- The upright axle on which a patient lift's spreader bar turns by hand, all the way round.
- Heights are measured downward from the centre of the level pin above.
- Upper hub, aluminium: M18 x 1.5 thread from the pin's bore (9 mm) to 20.5, then a reamed 20 mm socket to 42.2. A 4 mm locking pin crosses at 33, parallel to the axis about which the stem bends.
- Spreader: two bushes of 20 mm bore, with 30 mm flanges and a 1.5 mm radius where the bore meets the flange's face. Their outer faces are at 42.5 and 97.5 once the spreader hangs. The stem must carry the lower one.
- The level pin is 16 mm in diameter, and the stem must not touch it.
- Load: 1.52 kN along the stem. Design for all of it hanging 218 mm to one side.
- It is screwed in from below with a spanner until the spreader has 0.3 mm of end play, not tight; hub and stem are then drilled together for the locking pin. 2,400 a year.

With all the weight on one side, the stem bends with 1,521 x 0.218 = 331 N m. On 20 mm that is 422 MPa, beyond untreated carbon steel. Quenched and tempered 42CrMo4 yields at about 750 MPa in this size. It is turned and zinc plated.

The stem is one piece with its head, so no nut can work loose under the patient. The head is 30 mm across, like the bush flange it carries, and 5 thick. A 1 mm radius relieves the corner under it. Two flats, 24 apart, take the spanner.

The shank is 19.96 mm and runs on into the hub's reamed socket, so that a plain surface and not a thread root stands at the socket's mouth, where it bends. Only the tip is threaded, up to 22 mm. It ends at 9.5, 1.5 mm clear of the level pin. The locking pin's 4 mm hole lies on the neutral axis, where it costs little strength.

The part in build123d (millimetres):

```python
"""Swivel stem, drawn upside down: z = 0 is the level pin's centre, and z grows downward to the head."""

import math
from build123d import *

SIDES = (-1, 1)  # the head's two flats, along x
LEG_BUSH = (20, 23, 21.5, 30, 1.5)
PIVOT_BUSH = (16, 18, 12, 24, 1)
BOSS_SPAN = (44, 96)
sin, cos, tan = (lambda a, f=f: f(math.radians(a)) for f in (math.sin, math.cos, math.tan))


def rounded(corners):
    """A face from its corners (x, y) or (x, y, radius)."""
    points, edges = [Vector(c[0], c[1]) for c in corners], []
    ends = []
    for k, corner in enumerate(corners):
        p, radius = points[k], corner[2] if len(corner) > 2 else 0
        u, v = (points[k - 1] - p).normalized(), (points[(k + 1) % len(points)] - p).normalized()
        half = u.get_angle(v) / 2
        reach = radius / tan(half)
        ends.append((p + u * reach, p + (u + v).normalized() * (radius / sin(half) - radius) if radius else None, p + v * reach))
    for (start, middle, end), following in zip(ends, ends[1:] + ends[:1]):
        if middle is not None:
            edges.append(Edge.make_three_point_arc(start, middle, end))
        if (following[0] - end).length > 1e-5:
            edges.append(Edge.make_line(end, following[0]))
    face = Face(Wire(edges))
    return face if face.normal_at().Z > 0 else -face


def oblong(x0, x1, y0, y1, radius=0):
    return [(x0, y0, radius), (x1, y0, radius), (x1, y1, radius), (x0, y1, radius)]


def prism(corners, z0, z1, plane=Plane.XY):
    return Solid.extrude(plane.offset(z0) * rounded(corners), plane.z_dir * (z1 - z0))


def rod(at, way, d, length, draft=0):
    """A cylinder, or with draft a cone that narrows from its start."""
    plane = Plane(at, z_dir=way)
    return Solid.make_cone(d / 2, d / 2 - length * tan(draft), length, plane) if draft else Solid.make_cylinder(d / 2, length, plane)


def half_section(steps):
    """The sketch of a turned piece from its (diameter, z) or (diameter, z, radius)."""
    return Plane.XZ * rounded([(s[0] / 2, *s[1:]) for s in steps])


def hole(at, way, d, depth, sink=0):
    """Cuts a hole, with a 90 degree countersink of that diameter."""
    add(rod(Vector(at) - Vector(way) * 0.5, way, d, depth + 0.5), mode=Mode.SUBTRACT)
    if sink:
        add(rod(Vector(at) - Vector(way) * 0.5, way, sink + 1, (sink + 1 - d) / 2, 45), mode=Mode.SUBTRACT)


X = Vector(1, 0, 0)
STEM_D, STEM_BUSH = 20, LEG_BUSH  # bears the whole load on one side's hooks
STEM_END = PIVOT_BUSH[1] / 2 + 0.5
STEM_M, STEM_PITCH, STEM_THREAD = 18, 1.5, 22  # the tip is threaded up to there; beyond it a plain shank lies in a reamed bore
STEM_SHANK = STEM_THREAD + STEM_PITCH
STEM_PIN_Z, STEM_PIN = 33, (4, 32)  # locks the thread, on the stem's neutral axis; drilled through both when the end play is set
STEM_HEAD, STEM_KEY = BOSS_SPAN[1] + STEM_BUSH[4], 24  # the head has two flats for a spanner
STEM = [(0, STEM_END), (STEM_M - 2, STEM_END), (STEM_M, STEM_END + 1), (STEM_M, STEM_SHANK), (STEM_D - 0.04, STEM_SHANK + 1), (STEM_D - 0.04, STEM_HEAD, 1),
        (STEM_BUSH[3], STEM_HEAD), (STEM_BUSH[3], STEM_HEAD + 4), (STEM_BUSH[3] - 2, STEM_HEAD + 5), (0, STEM_HEAD + 5)]

with BuildPart() as stem:
    revolve(half_section(STEM), Axis.Z)
    add([prism(oblong(side * STEM_KEY / 2, side * STEM_KEY, -STEM_KEY, STEM_KEY), STEM_HEAD + 2, STEM_HEAD + 5) for side in SIDES], mode=Mode.SUBTRACT)
    hole((-STEM_D / 2, 0, STEM_PIN_Z), X, STEM_PIN[0], STEM_D + 1)

result = stem.part
```
